Between a reducer's output and the steel flange of a welding table lies a part that must stop welding current yet pass the full torque. Heights are from the reducer's output face.

1. Reducer: an output face 263 mm in diameter, and on it a pilot 139.95 mm in diameter, 2 mm high. Its fixed case has its top at −3 mm.
2. Flange: bore 160, outside 370, underside at +2 mm, with a recess 260 mm in diameter whose floor is at +4 mm.
3. This part alone centres the flange on the reducer.
4. On a 210 mm circle with 15 equal places, twelve take insulating sleeves of 15.8 mm and three, at 120°, take bushes of 18.1 mm.
5. The screws clamp with 552 kN in all. Torque reaches 6,000 N m.
6. Metal dust settles round the joint.
7. 40 a year.

Clamped insulation must not creep, or the screws lose their pull. I use glass-fabric phenolic laminate, not a paper or cotton grade. The flange bears on about 29,500 mm², so the pressure is 552,000 / 29,500 = 19 MPa.

The plate is 4 mm thick, as the recess asks. Its 140 mm bore sits on the reducer's pilot and its 259.85 mm rim in the flange, so it does the centring. The sleeve and bush holes are 16.5 and 18.5 mm, loose enough not to fight that.

Dust could bridge a bare rim, where flange and reducer are only 2 mm apart. A skirt 1.5 mm thick therefore runs out to 396 mm, 13 mm beyond the flange, and lies 0.5 mm clear beneath it. Inside, the plate stands 10 mm proud of the flange's bore. It is routed from sheet, with the skirt milled down round the centring rim.

The model, in CadQuery:

```python
"""Insulating plate. Centres the flange on the reducer, and keeps welding current out of the bearings."""

import math
import cadquery as cq

MILLED_FIT = 0.15
CARRIER_PILOT = 140
OUTPUT_PCD = 210
OUTPUT_BOLTS = 12
OUTPUT_PINS = 3
INSULATOR_D, INSULATOR_T, SKIRT_D, SKIRT_T = 260, 4, 396, 1.5  # the skirt lies clear under the whole flange and stands out beyond it
SLEEVE_D = 16
PIN_D = 12
PIN_BUSH = (18, 38)
INSULATOR_PLAY = 0.5


def polar(radius, angle):
    return (radius * math.cos(math.radians(angle)), radius * math.sin(math.radians(angle)))


def circle_of(diameter, count, start=0):
    return [polar(diameter / 2, start + 360 * k / count) for k in range(count)]


PIN_HOLES = circle_of(OUTPUT_PCD, OUTPUT_PINS)
OUTPUT_HOLES = [p for p in circle_of(OUTPUT_PCD, OUTPUT_BOLTS + OUTPUT_PINS) if min(math.dist(p, q) for q in PIN_HOLES) > PIN_D]


def band(bore, outer, height):
    return cq.Workplane("XY").circle(outer / 2).circle(bore / 2).extrude(height)


plate = (
    band(CARRIER_PILOT, INSULATOR_D - MILLED_FIT, INSULATOR_T)
    .union(band(CARRIER_PILOT, SKIRT_D, SKIRT_T))
    .faces(">Z").workplane(origin=(0, 0, 0))
    .pushPoints(OUTPUT_HOLES).hole(SLEEVE_D + INSULATOR_PLAY)
    .faces(">Z").workplane(origin=(0, 0, 0))
    .pushPoints(PIN_HOLES).hole(PIN_BUSH[0] + INSULATOR_PLAY)
)

result = plate
```
